The base of a palletizing robot has a beam across each end. This part is the upright between the beam's top and bottom plates.

- Top and bottom plates: 1,900 mm long, 175 mm wide, 330 mm apart.
- Two lengthwise beams meet its inner face, their 6 mm uprights 315 mm either side of the middle.
- On one beam, a connector panel covers the inner face to 165 mm either side of the middle.
- Supply leads with plugs up to 75 mm across come in beside that panel. Their opening gets a rubber lining that takes 2 mm all round.
- The lengthwise beams bring up to 10 kN down into it.
- Its ends are open to hands. Indoor, dusty.
- 120 a year; both ends should take the same part.

The part carries load down between two plates and lets cables in, so a flat plate is enough. I laser-cut it from 6 mm S235, 1,900 × 330 mm, and weld it in. Through the opening 1,476 mm² are left, so 10 kN gives about 7 MPa of shear; 6 mm also matches the uprights that are welded to it.

The opening is 84 mm, which leaves 80 mm inside the lining for a 75 mm plug. Its centre is 235 mm from the middle. That leaves 28 mm to the connector panel and 35 mm to the lengthwise upright. It sits low, with 23 mm of plate under it.

Both webs get the opening, so one cutting file serves both ends. The upright edges at the ends are broken by 0.5 mm, because hands reach them; the long edges disappear in the welds. Both rims of the opening are broken by 0.5 mm too. At the end without the panel no lining covers them, and a hand fits through 84 mm: left as cut, they could cut it. At the other end the lining still has 5 mm of straight bore to sit in.

The part in OpenSCAD (millimetres):

```openscad
// End web.

$fn = 96;

PLATE_BREAK = 0.5;  // a size of 0 leaves the piece as it is cut
BEAM_H = 350;
FLANGE_T = 10;
WEB_T = 6;
END_L = 1900;
WEB_H = BEAM_H - 2 * FLANGE_T;
INLET_AT = [235, 75 - BEAM_H / 2];  // the supply's way into the frame
LARGE_HOLE_D = 84;
eps = 0.01;

// Plate with its end edges broken
module plate(size, edge_break) {
    translate([0, 0, size.z / 2])
        rotate([90, 0, 0])
            linear_extrude(height = size.y, center = true)
                hull() {
                    square([size.x, size.z - 2 * edge_break], center = true);
                    square([size.x - 2 * edge_break, size.z], center = true);
                }
}

// Cutter for a through hole with both rims broken
module hole(d, t, edge_break) {
    r = d / 2;
    rim = r + edge_break + eps;
    rotate_extrude()
        polygon([
            [0, -eps],
            [rim, -eps],
            [r, edge_break],
            [r, t - edge_break],
            [rim, t + eps],
            [0, t + eps]
        ]);
}

difference() {
    plate([END_L, WEB_H, WEB_T], PLATE_BREAK);
    translate(INLET_AT)
        hole(LARGE_HOLE_D, WEB_T, PLATE_BREAK);  // at one end no lining covers the rims
}
```
